Design the lower of two plates that form a camera quadcopter's frame. The other lies 20 mm above it, with four arm blocks between them on the 45 degree diagonals.

All positions are from the plate's centre, x forward. Each block has M3 threads at radius 106 and 120 mm, and 3 mm dowels at 113 and 126 mm. A hard landing pulls or pushes 1,320 N along each diagonal.

Other M3 fixings:
- spacers at (±70, ±46), (0, ±46) and (±46, 0);
- power board at (32, 0), (0, ±32) and (-26, -14);
- body shell at (±55, ±97), which may stand 0.8 mm out in y;
- speed controllers, screwed from above at radius 57 and 74 mm on each diagonal, where no one can hold a nut.

It is dry there. We build 100 a year.

The load runs in the plate's own plane, so thin sheet will do. I use 1.5 mm 6061-T6, laser cut. A strip 24 mm wide runs out to each block. Beside a 3.4 mm screw hole it keeps 31 mm², so 1,320 N gives 43 MPa.

Screws in clearance holes would slip under that force, so the dowels take it. Two share it, at 660 N / (3 x 1.5 mm) = 147 MPa on the hole's edge, against a yield of 276. Their holes are left out of the laser cutting, then drilled and reamed to 3.05 mm in one set-up, within 0.02 mm of their places. A laser-cut hole is too rough for this fit and can lie 0.1 mm off, and a reamer would follow it there, while the dowels have only 0.05 mm of play.

The shell's four holes are slots, 1.6 mm longer in y than wide, which covers the 0.8 mm either way. The speed controllers' holes are 4.2 mm, for nuts pressed in from below. Tabs reach out to the shell's fixings. The middle has a 36 mm window, and each diagonal an 18 mm opening at radius 38.

CAD program (CadQuery, mm):

```python
"""Lower plate."""

import math
import cadquery as cq

CLEAR = {2.5: 2.9, 3: 3.4}  # clearance holes
CLINCH_HOLE = 4.2
SHELL_BOSS_AT = (55, 97)
SHELL_SLOT = 1.6
PLATE = 1.5
PLATE_HALF, PLATE_REACH, PLATE_STRIP, PLATE_WINDOW = 54, 130.5, 12, 36
BAY_TAB_X, BAY_TAB_Y = (-70, 0, 70), 46
BAY_SCREWS = [(x, s * BAY_TAB_Y) for x in BAY_TAB_X for s in (1, -1)]
END_SPACERS = [(BAY_TAB_Y, 0), (-BAY_TAB_Y, 0)]
ESC_SCREW_R = (57, 74)
BOARD_HOLES = [(32, 0), (0, 32), (0, -32), (-26, -14)]  # it fits one way only
ESC_PAD = (38, 5)
BLOCK_SCREW_X = (106, 120)
DOWEL_X = (113, 126)
DOWEL_SLIP = 3.05


def corners(x, y):
    return [(x, y), (-x, y), (-x, -y), (x, -y)]


def polar(radius, count=4, start=45):
    return [(radius * math.cos(a), radius * math.sin(a)) for a in (math.radians(start + 360 * k / count) for k in range(count))]


DOWELS = [p for r in DOWEL_X for p in polar(r)]


def frame_outline(shell_tabs):
    """A square with a strip toward each arm, and shoulders for the spacers."""
    def beside(reach, side):
        return ((reach - side * PLATE_STRIP) / math.sqrt(2), (reach + side * PLATE_STRIP) / math.sqrt(2))

    shoulder, (x, y) = BAY_TAB_X[-1] + 7, SHELL_BOSS_AT
    quarter = [(PLATE_HALF, 22), (shoulder, BAY_TAB_Y - 6), (shoulder, shoulder - PLATE_STRIP * math.sqrt(2)), beside(PLATE_REACH, -1), beside(PLATE_REACH, 1)]
    if shell_tabs:
        quarter += [beside(116, 1), (x + 3, y + 8), (x - 8, y + 2), beside(90, 1)]
    quarter.append((PLATE_HALF - PLATE_STRIP * math.sqrt(2), PLATE_HALF))
    half = quarter + [(-u, v) for u, v in quarter[::-1]]
    points = half + [(-u, -v) for u, v in half]
    return (
        cq.Sketch()
        .polygon(points + points[:1])
        .vertices()
        .fillet(4)
        .reset()
        .circle(PLATE_WINDOW / 2, mode="s")
        .push(BAY_SCREWS + END_SPACERS + [p for r in BLOCK_SCREW_X for p in polar(r)])
        .circle(CLEAR[3] / 2, mode="s")
        .reset()
        .push(DOWELS)
        .circle(DOWEL_SLIP / 2, mode="s")
        .reset()
    )


outline = frame_outline(True)
plate = (
    cq.Workplane("XY")
    .placeSketch(outline)
    .extrude(PLATE)
    .pushPoints(BOARD_HOLES)
    .circle(CLEAR[3] / 2)
    .cutThruAll()
    .pushPoints([p for r in ESC_SCREW_R for p in polar(r)])
    .circle(CLINCH_HOLE / 2)
    .cutThruAll()
    .pushPoints(polar(ESC_PAD[0]))
    .circle(9)
    .cutThruAll()
    .pushPoints(corners(*SHELL_BOSS_AT))
    .slot2D(SHELL_SLOT + CLEAR[3], CLEAR[3], 90)  # takes up the scatter of the shell's wall
    .cutThruAll()
)

result = plate
```
